- Bearing for a wheel carrier that rocks ±3° on a hardened pin. Two share each pin, one from either side.
- Datum: the pin's axis, at the middle of the eye.
- Eye: bore 92 mm, 170 mm wide, in a steel foot 120 mm high. Pin: 79.95 mm, ground.
- The carrier's webs stand 100.75 mm to either side of the middle.
- Load across the pin: 245 kN for the pair, 322 kN at worst over a bump, slow movement.
- Load along the pin: up to 39 kN either way, from driving and braking; it acts at the floor, 125 mm below the pin's axis.
- Grease arrives from the pin at the middle of the eye.
- Dust and water; 192 a year.

Small slow swings under high load suit greased phosphor bronze, where rollers would dent their races. Each bush is turned from cast tube, with seat and bore in one chucking so that they run true.

The body is 60 mm long. Two of them leave 50 mm in the middle of the eye as a grease store. At 322 kN, shared equally, the pressure is 161,000 / (60 × 80) = 34 MPa. Driving and braking also tip the carrier along the pin. The bodies' middles are 110 mm apart, so one bush gets 39 × 125 / 110 = 44 kN more and the other as much less. At worst that makes 205,000 / (60 × 80) = 43 MPa. Cast phosphor bronze yields at about 150 MPa, so a bump doesn't flatten it.

Thrust along the pin goes to a flange 104 mm across and 15 mm thick, which fills the gap to the web but for 0.75 mm. Its chamfered face has 2,875 mm², so 39 kN gives 14 MPa.

The seat is 92.1 mm for a 0.1 mm press fit, which closes the bore by about as much. It is therefore turned to 80.12 mm and ends at 80.02 mm, with 0.07 mm of play on the pin.

The part in CadQuery (millimetres):

```python
"""Rocker bush. z runs outward along the pin's axis; z = 0 is the eye's face, 85 mm from the middle of the eye."""

import cadquery as cq

edge = 1  # edges that stand out are chamfered
PIN_D = 80
BUSH_D = 92
BUSH_L = 60
BUSH_FLANGE = 15
BUSH_PRESS = 0.1  # a bush's bore closes by as much when it is pressed in

flange = (
    cq.Workplane("XY")
    .circle((BUSH_D + 12) / 2)
    .extrude(BUSH_FLANGE)
    .edges("<Z")
    .chamfer(edge)
)
sleeve = cq.Workplane("XY").circle((BUSH_D + BUSH_PRESS) / 2).extrude(-BUSH_L)

result = (
    flange.union(sleeve)
    .faces(">Z")
    .workplane(origin=(0, 0, 0))
    .hole(PIN_D + BUSH_PRESS + 0.02)
    .faces("<Z or >Z")
    .edges()
    .chamfer(edge)
)
```
